A folding two-bladed propeller holds its blades between a base plate and this outer plate.

Datum: the shaft's axis, on the face that rests on a 16 mm spacer.
- Four M6 screws on a 44 mm circle, at 45° to the line of the pivots, clamp the stack to the motor.
- Blade pivots: shoulder screws, 10 mm in diameter, 50 mm either side of the axis. Each shoulder ends 3 mm above the datum face and must end inside the plate, because a spring and nut press on its far side.
- A thin plastic washer, 38 mm in diameter, lies round each pivot and needs full support.
- Each blade pulls outward with 6.2 kN at 2,400 rpm, shared with the base plate. Since lift tips the blade, allow 5 kN on this plate.
- Wet, outdoors. 800 a year.

This is a flat plate in tension with six holes that matter, so I laser-cut it from 6061-T6 and drill the holes afterwards. A laser edge isn't true enough for the shoulders.

It is 4 mm thick. The shoulder enters by 3 mm and stops 1 mm short of the far face, so the nut's force goes through the spring into the plate. Bearing stress at the pivot is 5,000 / (10 × 3) = 167 MPa, well under what 6061-T6 takes in bearing. The net section there is 33.6 × 4 = 134 mm², or 37 MPa.

The outline follows the washers. It is 140 mm long, 1 mm beyond them at each end, and widens to 56 mm in the middle round the M6 screws. The pivot holes are 10.1 mm and the screw holes 6.6 mm. There is a 20.3 mm hole in the centre. The edges are tumbled and the plate is anodised.

The part in FreeCAD (millimetres):

```python
"""Clamp cap."""

import math

import FreeCAD as App
import Part
from FreeCAD import Vector

SIDES = (1, -1)
CLEAR = {3: 3.4, 4: 4.5, 5: 5.5, 6: 6.6, 8: 9}  # ISO 273 clearance holes
PROP_CIRCLE = 44
PROP_SPIGOT = 20
MOTOR_SCREWS = (45, 135, 225, 315)
CAP_T = 4
BLADE_PIVOT = 50


def polar(r, degrees, z=0):
    a = math.radians(degrees)
    return Vector(r * math.cos(a), r * math.sin(a), z)


def outline(points, thickness):
    """A plate through (x, y, corner radius)."""
    corners = [Vector(x, y, 0) for x, y, r in points]
    face = Part.Face(Part.makePolygon(corners + corners[:1]))
    plate = face.extrude(Vector(0, 0, thickness))
    for x, y, r in points:
        middle = Vector(x, y, thickness / 2)
        plate = plate.makeFillet(r, [e for e in plate.Edges if e.CenterOfMass.distanceToPoint(middle) < 0.01])
    return plate


def both_x(points):
    """A half outline with its mirror image across x = 0."""
    return [*points, *((-p[0], *p[1:]) for p in points[::-1] if p[0])]


PIVOTS = [Vector(s * BLADE_PIVOT, 0, 0) for s in SIDES]

bore = PROP_SPIGOT + 0.3

plate = outline(
    both_x([(18, -28, 20), (BLADE_PIVOT + 20, -18, 16), (BLADE_PIVOT + 20, 18, 16), (18, 28, 20)]),
    CAP_T,
)

holes = [Part.makeCylinder(bore / 2, CAP_T)]
holes += [Part.makeCylinder(CLEAR[6] / 2, CAP_T, polar(PROP_CIRCLE / 2, a)) for a in MOTOR_SCREWS]
holes += [Part.makeCylinder(10.1 / 2, CAP_T, at) for at in PIVOTS]

result = plate.cut(holes)
Part.show(result)
```
